This plate separates the two stages of an oil-sealed vane pump and carries the rotor journals between them. Positions are from the shaft axis, right and up, seen from the end away from the motor; depths are from the first stage's face.

The stages stand 16 mm apart. Both rotors have 14.96 mm journals, which meet in a tongue joint 6 to 9 mm deep. Their drums are 41.92 mm across, with 0.03 mm end play.

Gas leaves the first stage at 14, −26 and must enter the second at −14, −26. Both stage bores are 47 mm, centred 2.5 mm up. Ballast air crosses at 30, −7. Oil arrives from the second stage's side at 28, 0 and has to reach both journals and both drums' faces.

M5 screws pass at ±29, ±26. Two 4 mm dowels at ±30, 14 locate the neighbours, which are 72 x 66 mm. Oil runs near 70 °C. We need 1,500 a year.

Both faces seal against a spinning drum with 0.03 mm play, so this is a plain flat plate, milled from cast iron and ground on both sides to 16 mm. Oiled iron also serves as the bearing: a 15 mm bore gives the journals 0.04 mm on diameter.

**Gas.** The first stage's outlet is on the right and the second's inlet on the left. A channel 6 mm wide and 4 mm deep crosses the first face, and a 5 mm hole at its left end goes through. The channel's top edge is 2 mm below the stage bore, so the stator's face closes it.

**Oil.** One 4.2 mm drilling runs in from the right edge at mid-thickness. It meets the feed at 28, 0 and enters the bore at the tongue joint, between the journals. A 2 mm hole at 18, 0 crosses it and opens on both drums' faces. An M5 thread at the edge takes a plug.

The dowel holes are 3.99 mm, so the pins stay tight here.

The model, in FreeCAD:

```python
"""Middle plate."""

import FreeCAD as App
import Part
from FreeCAD import Vector

UP = Vector(0, 0, 1)
DOWN = Vector(0, 0, -1)
LEFT = Vector(-1, 0, 0)
G_EIGHTH = 9.73
PITCH = {2: 0.4, 3: 0.5, 4: 0.7, 5: 0.8, 6: 1, 8: 1.25, G_EIGHTH: 0.907, 10: 1.5, 16: 1.5, 24: 1.5}
CLEAR = {3: 3.4, 4: 4.5, 5: 5.5, 6: 6.6}
BALLAST = (30, -7)
MID_L = 16
BLOCK_W, BLOCK_H = 72, 66
STACK_SCREWS = [(x, y) for x in (-29, 29) for y in (-26, 26)]
DOWELS = [(-30, 14), (30, 14)]
DOWEL_SEAT = 3.99
TRANSFER = (14, -26)
PASSAGE = 6
PASSAGE_H = 4
GAS_D = 5
AIR_D = 3
JOURNAL_BORE = 15
OIL_D = 2
GALLERY = (28, 0)
FACE_FEED = (18, 0)
GALLERY_PLUG = (5, 6)


def drill(shape, places, direction, d, depth):
    return shape.cut([Part.makeCylinder(d / 2, depth, Vector(*place), direction) for place in places])


def pump_block(length, dowel):
    """The blank of every stator and plate: four screws and two dowels pass through it."""
    blank = Part.makeBox(BLOCK_W, BLOCK_H, length, Vector(-BLOCK_W / 2, -BLOCK_H / 2, 0))
    blank = blank.makeFillet(6, [e for e in blank.Edges if e.BoundBox.ZLength > length / 2])
    blank = drill(blank, [(*p, 0) for p in STACK_SCREWS], UP, CLEAR[5], length)
    return drill(blank, [(*p, 0) for p in DOWELS], UP, dowel, length)


def channel(shape, a, b, width, z0, z1):
    a, b = Vector(*a, z0), Vector(*b, z0)
    end = (b - a).normalize() * (width / 2)
    side = Vector(-end.y, end.x, 0)
    slot = Part.Wire([
        Part.LineSegment(a - side, b - side).toShape(),
        Part.Arc(b - side, b + end, b + side).toShape(),
        Part.LineSegment(b + side, a + side).toShape(),
        Part.Arc(a + side, a - end, a - side).toShape(),
    ])
    return shape.cut(Part.Face(slot).extrude(UP * (z1 - z0)))


def bearing_plate(length):
    return drill(pump_block(length, DOWEL_SEAT), [(0, 0, 0)], UP, JOURNAL_BORE, length)


plate = bearing_plate(MID_L)
plate = channel(plate, TRANSFER, (-TRANSFER[0], TRANSFER[1]), PASSAGE, 0, PASSAGE_H)
plate = drill(plate, [(-TRANSFER[0], TRANSFER[1], 0)], UP, GAS_D, MID_L)
plate = drill(plate, [(*BALLAST, 0)], UP, AIR_D, MID_L)
plate = drill(plate, [(*GALLERY, MID_L)], DOWN, OIL_D, MID_L / 2)  # oil goes on to both journals and to the ends of both drums
plate = drill(plate, [(BLOCK_W / 2, 0, MID_L / 2)], LEFT, *GALLERY_PLUG)
plate = drill(plate, [(BLOCK_W / 2, 0, MID_L / 2)], LEFT, 5 - PITCH[5], BLOCK_W / 2)
plate = drill(plate, [(*FACE_FEED, 0)], UP, OIL_D, MID_L)

result = plate.removeSplitter()
Part.show(result)
```
